This body slews on a robot's base and carries the shoulder. The datum is the slewing axis and the face of the slewing reducer below, z = 0.

- The slewing reducer has a 182 mm pilot and 16 M8 screws on a 204 mm circle. Its greased hollow input runs in a 55 × 72 × 9 bearing at z = 70, round a fixed 45 mm cable sleeve.
- The slewing motor stands at (112, −41), face at z = 95, pilot 110, with 4 M8 screws on a 145 mm circle.
- The shoulder axis lies along y at x = −115, z = 220. Its reducer seats at y = 75, with a 182 mm pilot and 16 M10 on 202; its motor seats at y = −25, pilot 130, with 4 M10 on 175.
- A stop buffer bolts on with M16 at x = −112, z = 74, y = 128 to 160.

Tilt reaches 2,600 N m, shoulder torque 2,450 N m and the buffer 43 kN in a collision. 300 yearly.

One casting holds both drives, so their pilots and gear centres are bored in the same piece. Ductile iron gives stiffness and sound threads; sand casting suits 300 a year.

The mould parts at y = 0. The shoulder drum, web and cheek draw out sideways, and two cores form the gear rooms. Five sides are machined.

The drum is 236 mm across at the parting. At the reducer's seat this leaves about 10 mm of iron outside the M10 threads. A 29 mm wall, bored through for the pilot, carries the shoulder motor. The roof over the slewing gears is at least 25 mm thick, or 21 mm under the recess for the slewing motor's pilot, and holds the bearing and a shaft seal.

The buffer stands on a boss that reaches out from the web, 56 mm across at its root and 47 mm at the buffer. A collision bends its root by 43 kN × 66 mm, which gives about 165 MPa. That is the casting's weakest point and has to be tested. Common ductile iron, EN-GJS-400-15, yields at 250 MPa. A plain 46 mm boss would see about 300 MPa, which overloads it by 20%, and would stay bent. The wide root overhangs the web's side by 5 mm, so the boss runs back to the parting and still draws out sideways.

CAD program (CadQuery, mm):

```python
"""Turret. z = 0 is the mounting face of the robot's base, 160 mm below the brief's datum."""

import math
import cadquery as cq

DRAFT = math.tan(math.radians(1.5))
STOCK = 3  # on the machined faces of castings
PRESS = 0.025
PITCH = {5: 0.8, 6: 1, 8: 1.25, 10: 1.5, 16: 2}
SINK = {6: 11, 8: 14.5}
MARK = 2  # width and depth of the notches that line up at the zero of an axis
WAYS = {"+x": (1, 0, 0), "-x": (-1, 0, 0), "+y": (0, 1, 0), "-y": (0, -1, 0), "+z": (0, 0, 1), "-z": (0, 0, -1)}


def point(axis, level, at=(0, 0)):
    """The point at that level along an axis; at gives the other two coordinates in the order x, y, z."""
    return {"x": (level, *at), "y": (at[0], level, at[1]), "z": (*at, level)}[axis[-1]]


def facing(way, level, at=(0, 0)):
    """A place whose z looks that way."""
    return cq.Location(cq.Plane(point(way, level, at), (0, 1, 0) if way[1] == "x" else (1, 0, 0), WAYS[way]))


def polar(r, angle, at=(0, 0)):
    return at[0] + r * math.cos(math.radians(angle)), at[1] + r * math.sin(math.radians(angle))


def circle_of(pcd, count, start=0, at=(0, 0)):
    return [polar(pcd / 2, start + 360 * k / count, at) for k in range(count)]


def rounded(u0, u1, v0, v1, r):
    return [(u0 + r, v0 + r, r), (u1 - r, v0 + r, r), (u1 - r, v1 - r, r), (u0 + r, v1 - r, r)]


def outline(plane, offset, circles, inset=0):
    """Arcs and their tangents, anticlockwise round circles (u, v, r); r is negative in a hollow."""
    circles = [(u, v, r - inset) for u, v, r in circles]
    pairs = list(zip(circles, circles[1:] + circles[:1]))
    normals = [math.atan2(q[1] - p[1], q[0] - p[0]) - math.acos((p[2] - q[2]) / math.dist(p[:2], q[:2])) for p, q in pairs]
    on = lambda c, a: (c[0] + c[2] * math.cos(a), c[1] + c[2] * math.sin(a))
    path = cq.Workplane(plane).workplane(offset=offset).moveTo(*on(circles[0], normals[-1]))
    for k, (p, q) in enumerate(pairs):
        a, b = normals[k - 1], normals[k]
        sweep = (b - a) % math.tau if p[2] > 0 else -((a - b) % math.tau)
        path = path.threePointArc(on(p, a + sweep / 2), on(p, b)).lineTo(*on(q, b))
    return path.close()


def prism(circles, a, b, plane="XY", inset=0):
    return outline(plane, a, circles, inset).extrude(b - a)


def drafted(circles, a, b, edge=0):
    """Along y from the parting at a to b, narrowing by the draft; the far edge is rounded."""
    near = outline("XZ", -a, circles).val()
    far = outline("XZ", -b, circles, DRAFT * abs(b - a)).val()
    body = cq.Workplane(obj=cq.Solid.makeLoft([near, far], True))
    return body.faces("<Y" if b < a else ">Y").edges().fillet(edge) if edge else body


def rod(d, a, b, at=(0, 0)):
    return cq.Workplane("XY", origin=(*at, a)).circle(d / 2).extrude(b - a)


def block(x0, x1, y0, y1, z0, z1):
    return cq.Workplane("XY", origin=(x0, y0, z0)).box(x1 - x0, y1 - y0, z1 - z0, centered=False)


def turned(profile, places=(cq.Location(),)):
    """A profile of (radius, z) revolved about the z of each place."""
    body = cq.Workplane("XZ").polyline(profile).close().revolve(360, (0, 0, 0), (0, 1, 0)).val()
    return cq.Workplane("XY").newObject([body.moved(place) for place in places])


def bore(d, a, b, at=(0, 0), axis="z", lead=0):
    """A bore from its mouth at a to b, with a lead-in chamfer."""
    place = facing(("+" if b > a else "-") + axis, a, at)
    mouth = [(d / 2 + lead, 0), (d / 2, lead)] if lead else [(d / 2, 0)]
    return turned([(0, 0), *mouth, (d / 2, abs(b - a)), (0, abs(b - a))], [place])


def spot(d, height, places):
    return turned([(0, 0), (d / 2, 0), (d / 2, height), (0, height)], places)


def seats(way, level, points, frame=cq.Location()):
    return [frame * facing(way, level, at) for at in points]


def tapped(d, length, grip, places):
    """A joint's blind threads, drilled two and a half pitches deeper; grip is the thickness under the heads."""
    core = round(d - PITCH[d] + 0.001, 1) / 2
    top = 0.01 - grip
    bottom = -length - math.ceil(1.5 * PITCH[d])
    end = bottom - math.ceil(2.5 * PITCH[d])
    return turned([(0, top), (d / 2, top), (d / 2, bottom), (core, bottom), (core, end), (0, end)], places)


J2_AT = (-115, 380)  # x, z from the mounting face

J1_MOTOR = dict(flange=14, pcd=145, screw=8, pilot=110)  # AC servo motor 220 V 2 kW, 7.7 N m, 2500 rpm, frame 130
J2_MOTOR = dict(flange=16, pcd=175, screw=10, pilot=130)  # AC servo motor 220 V 3 kW, 11.5 N m, 2500 rpm, frame 150
PILOT_HEIGHT = 3

J1_REDUCER = dict(flange=20, pcd=204, screw=8, pilot=182)  # cycloidal reducer, hollow, size 50C, 52 to 1, 490 N m
J2_REDUCER = dict(flange=20, pcd=202, screw=10, pilot=182, back=28)  # cycloidal reducer, size 125N, 141 to 1, 1225 N m
CASE_SCREWS = 16


# screwed joints: diameter, length, grip, seats
def motor_screws(m, place, length):
    return m["screw"], length, m["flange"], seats("-z", -m["flange"], circle_of(m["pcd"], 4, 45), place)


def case_screws(r, place, length, count=CASE_SCREWS):
    return r["screw"], length, r["flange"], seats("+z", r["flange"], circle_of(r["pcd"], count, 180 / count), place)


CLIP_EAR = 28
J1_SEAT, SKIRT_D, TABLE_Z = 160, 228, (197, 255)
J1_PLACE = facing("-z", J1_SEAT)
J1_BOLTS = case_screws(J1_REDUCER, J1_PLACE, 35)
J1_CASE_SCREWS = (*J1_BOLTS[:3], J1_BOLTS[3][:5] + J1_BOLTS[3][11:])
SEGMENT_SEAT = 6
SEGMENT_SCREWS = (8, 45, J1_REDUCER["flange"] + SEGMENT_SEAT, [seat * cq.Location((0, 0, SEGMENT_SEAT)) for seat in J1_BOLTS[3][5:11]])
TURRET_MARK = [(0, 111), (0, 117)]
MODULE = 2
WHEEL_TEETH = 85
PINION_TEETH = 34
GEAR_ROOM = 230
J1_MOTOR_ANGLE = -20
J1_MOTOR_AT = polar(MODULE * (WHEEL_TEETH + PINION_TEETH) / 2, J1_MOTOR_ANGLE)
J1_MOTOR_PLACE = facing("-z", TABLE_Z[1], J1_MOTOR_AT)
J1_MOTOR_SCREWS = motor_screws(J1_MOTOR, J1_MOTOR_PLACE, 25)
PINION_ROOM = 78
PINION_FLOOR = 201
SLEEVE_D = 45
J1_BEARING, J1_SHOULDER, J1_SEAL = (55, 72, 9), 68, (SLEEVE_D, 62, 8)  # the centre gear runs between two 6811, in the turret and in the carrier
DRUM_R, J2_MOTOR_Y, J2_SEAT, CHEEK_Y = 118, -25, 75, -85
TABLE_PLAN = [(0, 0, 122), (156, -88, 24), (160, 0, 24)]
WEB = [(-106, 216, 18), (-60, 216, 18), (-18, 280, -20), (*J2_AT, DRUM_R)]
CHEEK = [(-104, 217, 17), (-58, 217, 15), (-56, 263, 12), (*J2_AT, -102), (*polar(109.5, 100, J2_AT), 7), (*J2_AT, DRUM_R - 2)]
J2_PLACE = facing("+y", J2_SEAT, J2_AT)
J2_MOTOR_PLACE = facing("+y", J2_MOTOR_Y, J2_AT)
J2_CASE_SCREWS = case_screws(J2_REDUCER, J2_PLACE, 35)
J2_MOTOR_SCREWS = motor_screws(J2_MOTOR, J2_MOTOR_PLACE, 35)
J2_GEAR_ROOM, J2_WALL_Y = 164, 4
TABLE_FLAT, J2_MOTOR_FLAT, J2_FLAT = 40, 200, (-250, 30, 266, 525)  # what is machined
TABLE_RECESS, RECESS_DEPTH = rounded(-75, 150, 213, 231, 6), 5
CHEEK_SLOT, SLOT_FLOOR = [(-54, J2_AT[1] - 26, 15), (-54, J2_AT[1] + 26, 15)], J2_AT[0] - 88
BLANK_SCREWS, BLANK_SUNK = (5, 8, 0, seats("-y", -114.5, [(62, 242), (-15, 222), (75, 205)])), 8  # in the holes for the user's cable clips
CHEEK_SCREWS, CHEEK_SUNK = (6, 10, 0, seats("-y", CHEEK_Y + 2, [(-148, 265), (-110, 222)])), 2  # in the holes for the transport bracket
BUFFER_L = 32
BUFFER_Y = 128
STOP_BOSS_R = 23
STOP_ROOT_R, STOP_ROOT_Y = 28, 80  # the boss widens toward the web, as a collision would bend a plain one
J2_STOP_AT = (-112, 234)  # the upper arm's side meets the buffer 2 degrees past the forward end of the range, and its ear 5 past the other
J2_STOP_SCREWS = (16, 60, BUFFER_L, seats("+y", BUFFER_Y + BUFFER_L, [J2_STOP_AT]))
ZERO_PIN = 8
J2_ZERO_Z = 128
J2_ZERO_AT = (J2_AT[0], J2_AT[1] + J2_ZERO_Z)
ZERO_LUG = rounded(J2_AT[0] - 18, J2_AT[0] + 18, J2_ZERO_AT[1] - 25, J2_ZERO_AT[1] + 12, 6)
TURRET_PORTS = [facing("-x", J2_AT[0] - DRUM_R + 2, (25, J2_AT[1])), facing("-y", -112, (135, 242))]  # into J2, out of J1
PORT_DEPTHS, PORT_THREAD = (38, 42), 14
HOSE_PLACE = cq.Location((0, 0, TABLE_Z[1]), (0, 0, 1), 47)
HOSE_BRACKET_T = 4
HOSE_SCREWS = (6, 16, HOSE_BRACKET_T, seats("+z", HOSE_BRACKET_T, [(108, -14), (108, 14)], HOSE_PLACE))
MOTOR_CLIP, MOTOR_CLIP_SEAT = cq.Location((-10, -98, 257.5)), (50, 16)  # holds the cables of both motors; diameter and offset of its spot face
MOTOR_CLIP_SCREWS = (6, 12, 2, seats("+z", 2, [(CLIP_EAR, 0)], MOTOR_CLIP))


def port(place, depth):
    """A spot-faced M8 port for grease, and the way that is drilled on from it."""
    return turned([(0, 8), (7.5, 8), (7.5, 0), (4, 0), (4, -PORT_THREAD), (3.4, -PORT_THREAD), (3.4, -depth), (0, -depth)], [place])


def parted(low, high, reach):
    """All between two levels of z that a mould parted at y = 0 lets go."""
    lean = DRAFT * reach
    points = [(-reach, low + lean), (0, low), (reach, low + lean), (reach, high - lean), (0, high), (-reach, high - lean)]
    return cq.Workplane("YZ").polyline(points).close().extrude(400, both=True)


def turret_pattern():
    stop_boss = [(0, 0), (STOP_ROOT_R + DRAFT * STOP_ROOT_Y, 0), (STOP_ROOT_R, STOP_ROOT_Y), (STOP_BOSS_R, BUFFER_Y + STOCK), (0, BUFFER_Y + STOCK)]
    return (
        prism(TABLE_PLAN, 150, 300).intersect(parted(TABLE_Z[0] - 3, TABLE_Z[1] + 2 * STOCK, 130))
        .union(rod(SKIRT_D, 150, 210).intersect(parted(J1_SEAT - 2 * STOCK, 220, 130)))
        .union(drafted(WEB, 0, J2_SEAT + STOCK))
        .union(drafted(WEB, 0, J2_MOTOR_Y - STOCK, edge=2))
        .union(drafted(CHEEK, 0, CHEEK_Y, edge=3))
        .union(turned(stop_boss, [facing("+y", 0, J2_STOP_AT)]))  # from the parting, as it overhangs the web
        .union(drafted(ZERO_LUG, 0, J2_SEAT + STOCK))
        .cut(drafted(TABLE_RECESS, -130, -70).cut(prism(TABLE_PLAN, 150, 300, inset=RECESS_DEPTH)))
    )


def turret_cores():
    pilot = J1_REDUCER["pilot"] / 2 - STOCK
    below = turned([(0, 150), (pilot, 150), (pilot, GEAR_ROOM - STOCK), (27, GEAR_ROOM - STOCK), (27, 265), (0, 265)])
    below = below.union(rod(PINION_ROOM - 2 * STOCK, PINION_FLOOR + STOCK, 265, J1_MOTOR_AT))
    depth = J2_SEAT - J2_REDUCER["back"]
    pilot = J2_REDUCER["pilot"] / 2 - STOCK
    beside = turned([(0, -30), (62, -30), (62, J2_WALL_Y), (J2_GEAR_ROOM / 2 - 6, J2_WALL_Y), (J2_GEAR_ROOM / 2, J2_WALL_Y + 6), (J2_GEAR_ROOM / 2, depth),
                     (pilot, depth + 2), (pilot, J2_SEAT + 5), (0, J2_SEAT + 5)], [facing("+y", 0, J2_AT)])
    return below, beside


below, beside = turret_cores()
turret = (
    turret_pattern()
    .cut(below)
    .cut(beside)
    .cut(block(-130, 130, -130, 130, 140, J1_SEAT))
    .cut(block(TABLE_FLAT, 200, -140, 140, TABLE_Z[1], 270))
    .cut(block(*J2_FLAT[:2], J2_SEAT, 90, *J2_FLAT[2:]))
    .cut(bore(2 * STOP_ROOT_R, BUFFER_Y + 10, BUFFER_Y, J2_STOP_AT, "y"))
    .cut(bore(J1_REDUCER["pilot"], J1_SEAT, GEAR_ROOM, lead=1))
    .cut(bore(J1_BEARING[1] - PRESS, GEAR_ROOM, GEAR_ROOM + J1_BEARING[2], lead=0.5))
    .cut(bore(J1_SHOULDER, GEAR_ROOM, GEAR_ROOM + J1_BEARING[2] + 2))
    .cut(bore(J1_SEAL[1], GEAR_ROOM, 270))
    .cut(bore(J1_MOTOR["pilot"], TABLE_Z[1], TABLE_Z[1] - PILOT_HEIGHT - 1, J1_MOTOR_AT, lead=0.5))
    .cut(bore(PINION_ROOM, TABLE_Z[1], PINION_FLOOR, J1_MOTOR_AT))
    .cut(bore(J2_REDUCER["pilot"], J2_SEAT, J2_SEAT - J2_REDUCER["back"] - 1, J2_AT, "y", 1))
    .cut(bore(J2_MOTOR_FLAT, J2_MOTOR_Y - 10, J2_MOTOR_Y, J2_AT, "y"))
    .cut(bore(J2_MOTOR["pilot"], J2_MOTOR_Y, J2_WALL_Y + 1, J2_AT, "y", 0.5))
    .cut(bore(ZERO_PIN, J2_SEAT, -1, J2_ZERO_AT, "y"))
    .cut(prism(CHEEK_SLOT, J2_AT[0] - DRUM_R - 2, SLOT_FLOOR, "YZ"))
    .cut(spot(SINK[6], BLANK_SUNK, BLANK_SCREWS[3]))
    .cut(spot(SINK[8], CHEEK_SUNK, CHEEK_SCREWS[3]))
    .cut(spot(MOTOR_CLIP_SEAT[0], 5, [MOTOR_CLIP * cq.Location((MOTOR_CLIP_SEAT[1], 0, 0))]))
    .cut(prism([(*end, MARK / 2) for end in TURRET_MARK], J1_SEAT, J1_SEAT + MARK))
)
for joint in (J1_CASE_SCREWS, SEGMENT_SCREWS, J1_MOTOR_SCREWS, J2_CASE_SCREWS, J2_MOTOR_SCREWS, J2_STOP_SCREWS, HOSE_SCREWS, BLANK_SCREWS, CHEEK_SCREWS, MOTOR_CLIP_SCREWS):
    turret = turret.cut(tapped(*joint))
for place, depth in zip(TURRET_PORTS, PORT_DEPTHS):
    turret = turret.cut(port(place, depth))

result = turret
```
